Design the middle wire of a grill basket's upper leaf, the one that runs through the disc's centre, square to the handle. One per basket, 100,000 a year.

It rests on two handle legs of 3.5 mm wire at y = ±14 from the centre, and is welded to both. It is also welded at each end to the top of a hoop of 2.5 mm wire, 133.25 mm in centre-line radius. The top of the hoop lies 3.5 mm lower than the tops of the legs.

Clamped food presses on it from below: about 13 N from one burger, shared by six such wires, so 2.2 N between a leg and the hoop. The leaf must fit a 300 mm grate. Welded leaves can't be trimmed, hands touch the ends, and the wire meets flame and fat.

The 3.5 mm step between legs and hoop looks like a job for a bender, but it isn't. A straight 1.6 mm wire laid over the legs can be sprung down to the hoop by the welding electrodes. That takes about 0.3 N at each end and leaves some 90 MPa in the wire. It is therefore only straightened and cut, and the drawn shape is the one it takes when welded.

The food adds 2.2 N on a span of 119 mm: 2.2 × 119 / 4 / 0.40 mm³ = 164 MPa. Together that is about 255 MPa, less than half the yield of hard-drawn C9D wire at 550 MPa.

The wire is 270 mm long, so each end runs 1.75 mm past the middle of the hoop's wire. A 0.2 mm chamfer takes off the sharp edge before welding. Chrome goes on afterwards.

One doubt remains: 1.6 mm on 3.5 mm is 2.2 to 1, which is steep for a cross weld. The setting needs trials.

CAD program (FreeCAD, mm):

```python
"""Cross wire A."""

import FreeCAD as App
import Part
from FreeCAD import Vector
from math import atan2, cos, sin, sqrt, tan

DISC_D = 270  # over the ends of the wires
RIM_D = 269
RIM_WIRE = 2.5
HANDLE_WIRE = 3.5
GRID_WIRE = 1.6
DEBURR = 0.2  # chamfer on cut wire ends
PITCH = 16.6
LEG_Y = 14
BEND_R = 16
RIM_R = (RIM_D - RIM_WIRE) / 2


def reach(offset):
    """Half the length of a wire so far from the centre, which is cut in whole millimetres."""
    return round(2 * sqrt((DISC_D / 2) ** 2 - offset**2)) / 2


def cross_wire_path(n):
    """The n-th wire from the middle: a straight wire, sprung over the handle's legs and down onto the rim."""
    end, shoulder = reach(n * PITCH), LEG_Y + HANDLE_WIRE / 2
    drop = HANDLE_WIRE * (end - shoulder) / (sqrt(RIM_R**2 - (n * PITCH) ** 2) - shoulder)
    slope = atan2(drop, end - shoulder)
    flat = shoulder - BEND_R * tan(slope / 2)  # half the length of the level middle

    def bend(angle):
        """The point of the right-hand bend at this angle from its top."""
        return flat + BEND_R * sin(angle), BEND_R * (cos(angle) - 1)

    (mid_y, mid_z), (low_y, low_z) = bend(slope / 2), bend(slope)
    return Part.Wire([
        Part.LineSegment(Vector(0, -end, -drop), Vector(0, -low_y, low_z)).toShape(),
        Part.Arc(Vector(0, -low_y, low_z), Vector(0, -mid_y, mid_z), Vector(0, -flat, 0)).toShape(),
        Part.LineSegment(Vector(0, -flat, 0), Vector(0, flat, 0)).toShape(),
        Part.Arc(Vector(0, flat, 0), Vector(0, mid_y, mid_z), Vector(0, low_y, low_z)).toShape(),
        Part.LineSegment(Vector(0, low_y, low_z), Vector(0, end, -drop)).toShape(),
    ])


n = 0
path = cross_wire_path(n)
d = GRID_WIRE
deburr = DEBURR

first = path.Edges[0]
start = first.valueAt(first.FirstParameter)
direction = first.tangentAt(first.FirstParameter)

profile = Part.Wire([Part.Circle(start, direction, d / 2).toShape()])
wire = path.makePipeShell([profile], True, False)
ends = [face for face in wire.Faces if isinstance(face.Surface, Part.Plane)]
result = wire.makeChamfer(deburr, [edge for face in ends for edge in face.Edges])
Part.show(result)
```
